Please design the short shaft that takes the tool drive from a belt pulley to a mitre gear in a robot's wrist. Distances run outward along it from the wrist centre, in mm. The gear's hub lies from 11.7 to 27, with 8 bore. Two 8 × 22 × 7 ball bearings lie at 27 to 34 and 41 to 48, with a loose spacer between their inner rings, whose faces reach 12.2 across. A circlip just outside the second bearing leaves an 18 hole. A 1.5 guide disc and an 11 wide pulley, both 8 bore, fill 52 to 64.5. A second 1.5 disc lies on the pulley's outer face and a 12 × 2.5 washer on the gear's inner one, both with a 3.4 hole for an M3 screw.

Gear and pulley have keyways for 2 × 2 × 8 keys. Both must be held endwise without play, since the gears' mesh depends on it. Everything, screw heads included, must stay at least 6 from the centre, to clear the other gear's shaft. Peak torque is 0.6 N m at 4,330 rpm. The gear end runs in grease.

One collar locates everything. It is 11 mm across and fills the 4 mm between the outer bearing and the pulley's guide. An M3 screw in the inner end, through the washer, pulls gear, bearing rings and spacer against one side of it; an M3 screw in the outer end, through the second disc, pulls the pulley stack against the other. Without washer and disc the 5.5 mm heads would slip into the 8 mm bores. The inner head is 3 mm high and, on its 2.5 mm washer, ends 6.2 mm from the centre. The shaft stops 0.5 mm short of the gear and of the pulley, at 12.2 and 64 mm, so the screws clamp the parts and not the shaft's end.

At 11 mm the collar bears on the inner ring only and passes the circlip.

Both key seats are 8 mm long and 1.2 mm deep. Where a seat and a tapped hole coincide I count a 6.8 mm round with a 3 mm hole, and 0.6 N m gives about 10 MPa. The belt bends the shaft harder: I allow 150 N of pull, 14.5 mm outside the middle of the outer bearing, and these 2.2 N m give the 8 mm journal about 43 MPa. 42CrMo4 is far stronger than that and wears well under the keys. The long journal is turned on a centre, the pulley's seat from a collet on it.

The part in OpenSCAD (millimetres):

```openscad
// Bevel shaft.

$fn = 96;
eps = 0.01;

DRILL_POINT = 140;
TAP_D = 3;
TAP_PITCH = 0.5;
TAP_DEPTH = 10;
KEY = [2, 5];  // DIN 6885 keyway: width, floor from the axis
SLIP = 0.04;
PULLEY_W = 11;
GUIDE_T = 1.5;
PULLEY_OUT = 8;  // from a motor's flange to its pulley
NEAR_Y = 55;
PLATE_DEPTH = 11;
NEAR_LEDGE = NEAR_Y - PLATE_DEPTH;
BEVEL_BEARING = [8, 22, 7];
MITRE_TOE = 11.7;
MITRE_BACK = 27;
SPACER_D = 11;
SPACER_L = 7;
KEY_L = 8;
BEVEL_END = MITRE_BACK + 2 * BEVEL_BEARING[2] + SPACER_L;  // outer face of the second bearing
PULLEY_SEAT = NEAR_LEDGE + PULLEY_OUT;  // where the pulley's guide disc bears, from the wrist centre
PULLEY_SHAFT_L = GUIDE_T + PULLEY_W - 0.5;  // length of the shaft's seat for disc and pulley
BEVEL_SHAFT_ENDS = [MITRE_TOE + 0.5, PULLEY_SEAT + PULLEY_SHAFT_L];
BEVEL_KEYS = [MITRE_TOE + 7, PULLEY_SEAT + GUIDE_T + PULLEY_W / 2];
EDGE = 0.3;

// The turned outline, with its sharp edges chamfered.
module turn_blank() {
    bearing_r = BEVEL_BEARING[0] / 2;
    collar_r = SPACER_D / 2;
    pulley_r = (8 - SLIP / 2) / 2;
    bottom = BEVEL_SHAFT_ENDS[0];
    top = BEVEL_SHAFT_ENDS[1];
    rotate_extrude()
        polygon([
            [0, bottom],
            [bearing_r - EDGE, bottom],
            [bearing_r, bottom + EDGE],
            [bearing_r, BEVEL_END],
            [collar_r - EDGE, BEVEL_END],
            [collar_r, BEVEL_END + EDGE],
            [collar_r, PULLEY_SEAT - EDGE],
            [collar_r - EDGE, PULLEY_SEAT],
            [pulley_r, PULLEY_SEAT],
            [pulley_r, top - EDGE],
            [pulley_r - EDGE, top],
            [0, top]
        ]);
}

// A keyway in a shaft along z, open towards +x; the origin is level with its middle.
module key_seat() {
    width = KEY[0];
    translate([KEY[1] - width - 0.2, 0, 0])
        rotate([0, 90, 0])
            linear_extrude(2)
                hull()
                    for (side = [-1, 1])
                        translate([side * (KEY_L - width) / 2, 0])
                            circle(d = width);
}

// A tapped hole down from the origin: thread at its major diameter, drilled hole with its point.
module tap(d, pitch, depth) {
    pilot_r = (d - pitch) / 2;
    pilot_depth = depth + 3 * pitch;
    point = pilot_r / tan(DRILL_POINT / 2);
    rotate_extrude()
        polygon([
            [0, eps],
            [d / 2, eps],
            [d / 2, -depth],
            [pilot_r, -depth],
            [pilot_r, -pilot_depth],
            [0, -pilot_depth - point]
        ]);
}

difference() {
    turn_blank();

    for (z = BEVEL_KEYS)
        translate([0, 0, z])
            key_seat();

    translate([0, 0, BEVEL_SHAFT_ENDS[0]])
        rotate([180, 0, 0])
            tap(TAP_D, TAP_PITCH, TAP_DEPTH);
    translate([0, 0, BEVEL_SHAFT_ENDS[1]])
        tap(TAP_D, TAP_PITCH, TAP_DEPTH);
}
```
